- Fixed member of the cycloid reducer at a robot arm's base and shoulder. It keeps two discs from turning while they orbit.
- Datum: outer face of the main bearing, z outward.
- Main bearing 35 x 47 x 7, z −7 to 0: its inner ring sits on this part.
- Motor plate, 2 thick, from z = 3: centre hole 16.2; on radius 14.3, 2.9 mm screw holes at 30°, 150°, 210°, 330° and 3.02 mm dowel holes at 90° and 270°. At the shoulder a wall, z 0.8 to 3, lies before it; its 35.04 mm hole flares at 45° from z = 1.7 to 36.84 mm at z = 0.8.
- Input shaft, 10 across, runs through; bearing 10 x 15 x 4, the shaft's shoulder at z = −8.1.
- Discs, 4 thick, at z −12.85 to −8.85 and −18.35 to −14.35; six 5.45 mm holes each on radius 14.3, orbit 0.7. Their cam bearings start at z = −8.35.
- Peak torque 11.8 N m; 300 a year.

Six pins standing out of one face must hold 11.8 N m. Hardened 4 x 18 pins fit the discs' holes with 0.05 mm of play after the orbit. Each disc takes half the torque, so its most loaded pin sees 4 x 5.9 / (6 x 0.0143) = 275 N. At the far disc, 8.35 mm out, that bends the pin with 275 x 8.35 / 6.28 = 366 MPa, which hardened steel bears. The pins are pressed 7.65 mm deep, onto a ledge.

The body is turned from aluminium, 12.5 mm long with its pilot, with a 35.01 mm journal for the main bearing. A 37 mm shoulder touches only the inner ring, and tapers so as to clear the wall. The shaft's bearing is pressed into the inner face.

Pins, M2.5 threads and plate dowels share one circle at 30° steps, 7.4 mm apart. The two dowels take 11.8 / 0.0143 / 2 = 413 N each, so their holes are reamed in one holding.

The part in build123d (millimetres):

```python
"""Large carrier."""

import math
from types import SimpleNamespace as Sizes
from build123d import *

LEAD = 0.4  # lead-in chamfer
PRESS = 0.01  # interference of a bearing in metal, k5 and N7
PRESS_PIN = 0.02  # of a dowel in aluminium
PIN_STOP = 0.5  # a pressed dowel stops on a ledge: beyond it the hole is this much smaller
DRIVE_PIN = (3, 8)  # dowels that carry a joint's torque into its link
BAY_FLOOR = 3
LARGE = Sizes(name="Large", cup=51, main=(35, 47, 7), cam=(12, 21, 5), journal=(10, 15, 4), rear=(10, 15, 4), pins=22, pin=(3, 16), pin_r=21,
              out_pin=(4, 18), out_r=14.3, bore=7, flat=4.4, tube=(5, 6), pulley=44, pilot=20, screw=3, screw_r=13.5, dowel_r=13.5)
OUT_PINS = 6
DISC = 4
CARRIER_NOSE = 1
DISC_GAP = 0.35
CAM_COLLAR = 0.5
CUP_FLOOR = 5
CARRIER_PILOT = 1.5
CARRIER_RIM = 1
CARRIER_LAND = 0.4
PLATE = 2
HERE = Location()
FLIP = Rot(180, 0, 0)
ADD = Mode.ADD
CUT = Mode.SUBTRACT


def polar(radius, angle):
    return radius * math.cos(math.radians(angle)), radius * math.sin(math.radians(angle))


def ring_of(radius, count, first=0):
    return [polar(radius, first + 360 * k / count) for k in range(count)]


def spots(points, frame=HERE, z=0):
    return [frame * Pos(x, y, z) for x, y in points]


def rod(d, z0, z1, places=(HERE,), mode=ADD):
    """Adds, or cuts, a cylinder along z at each place."""
    with Locations(*[p * Pos(0, 0, (z0 + z1) / 2) for p in places]):
        Cylinder(d / 2, abs(z1 - z0), mode=mode)


def bore(d, z0, z1, places=(HERE,)):
    rod(d, z0, z1, places, CUT)


def outline(points, plane=Plane.XY):
    """A polygon; a corner given as (x, y, radius) is rounded."""
    with BuildSketch() as sketch:
        with BuildLine():
            Polyline([p[:2] for p in points], close=True)
        make_face()
        for x, y, radius in [p for p in points if len(p) > 2]:
            fillet(sketch.vertices().sort_by_distance((x, y, 0))[0], radius)
    return plane.location * sketch.face()


def turned(profile, places=(HERE,), mode=ADD):
    """Revolves a profile of (radius, z) about z at each place."""
    solid = Solid.revolve(outline(profile, Plane.XZ), 360, Axis.Z)
    add([p * solid for p in places], mode=mode)


def levels(gear):
    """Heights in a cartridge: the carrier's inner face, the underside of each cam and of the disc in its middle, the cup's floor and its back."""
    lip, width = -gear.main[2] - CARRIER_NOSE, gear.cam[2]
    first = lip - DISC_GAP - width
    second = first - CAM_COLLAR - width
    return Sizes(lip=lip, cams=(first, second), discs=[low + (width - DISC) / 2 for low in (first, second)], floor=second - DISC_GAP, back=second - DISC_GAP - CUP_FLOOR)


def shoulder_of(bearing, ring):
    """Diameter of a shoulder that touches only the inner (0) or only the outer (1) ring."""
    return round(bearing[0] + (bearing[1] - bearing[0]) * (0.28, 0.72)[ring], 1)


def carrier_screws(gear):
    return [polar(gear.out_r, angle) for angle in (30, 150, 210, 330)]


def carrier_dowels(gear):
    return ring_of(gear.out_r, 2, 90)


CARRIER_DOWEL = DRIVE_PIN[1] - PLATE


def pin_ledge(d, depth):
    """How deep a hole is reamed, so that the dowel's chamfer meets the ledge when it is `depth` in."""
    return depth - 0.1 * d + PIN_STOP / 2


def pin_holes(d, depth, through, places):
    """A hole for a pressed dowel under each place, with a ledge to stop on."""
    bore(d - PRESS_PIN, -pin_ledge(d, depth), 0, places)
    bore(d - PIN_STOP, -through, 0, places)


def carrier_outside(gear):
    """From the pilot to the nose; the rim is the main bearing's shoulder."""
    z, r, rim, pilot = levels(gear), (gear.main[0] + PRESS) / 2, gear.main[0] / 2 + CARRIER_RIM, (gear.journal[1] + 1) / 2
    top = BAY_FLOOR + CARRIER_PILOT
    return [(pilot - LEAD, top), (pilot, top - LEAD), (pilot, BAY_FLOOR), (r - LEAD, BAY_FLOOR), (r, BAY_FLOOR - LEAD), (r, CARRIER_LAND + CARRIER_RIM),
            (rim, CARRIER_LAND), (rim, 0), (r, 0), (r, z.lip + LEAD), (r - LEAD, z.lip)]


def carrier_inside(gear):
    z, seat, through = levels(gear), (gear.journal[1] - PRESS) / 2, shoulder_of(gear.journal, 1) / 2
    return [(seat + LEAD, z.lip), (seat, z.lip + LEAD), (seat, z.lip + gear.journal[2]), (through, z.lip + gear.journal[2]), (through, BAY_FLOOR + CARRIER_PILOT)]


def out_pin_depth(gear):
    z = levels(gear)
    return z.discs[1] + gear.out_pin[1] - z.lip


gear = LARGE

lip = levels(gear).lip
with BuildPart() as part:
    turned(carrier_outside(gear) + carrier_inside(gear))
    pin_holes(gear.out_pin[0], out_pin_depth(gear), BAY_FLOOR - lip, [p * FLIP for p in spots(ring_of(gear.out_r, OUT_PINS), z=lip)])
    pin_holes(DRIVE_PIN[0], CARRIER_DOWEL, BAY_FLOOR - lip, spots(carrier_dowels(gear), z=BAY_FLOOR))
    bore(2.5, lip, BAY_FLOOR, spots(carrier_screws(gear)))

result = part.part
```
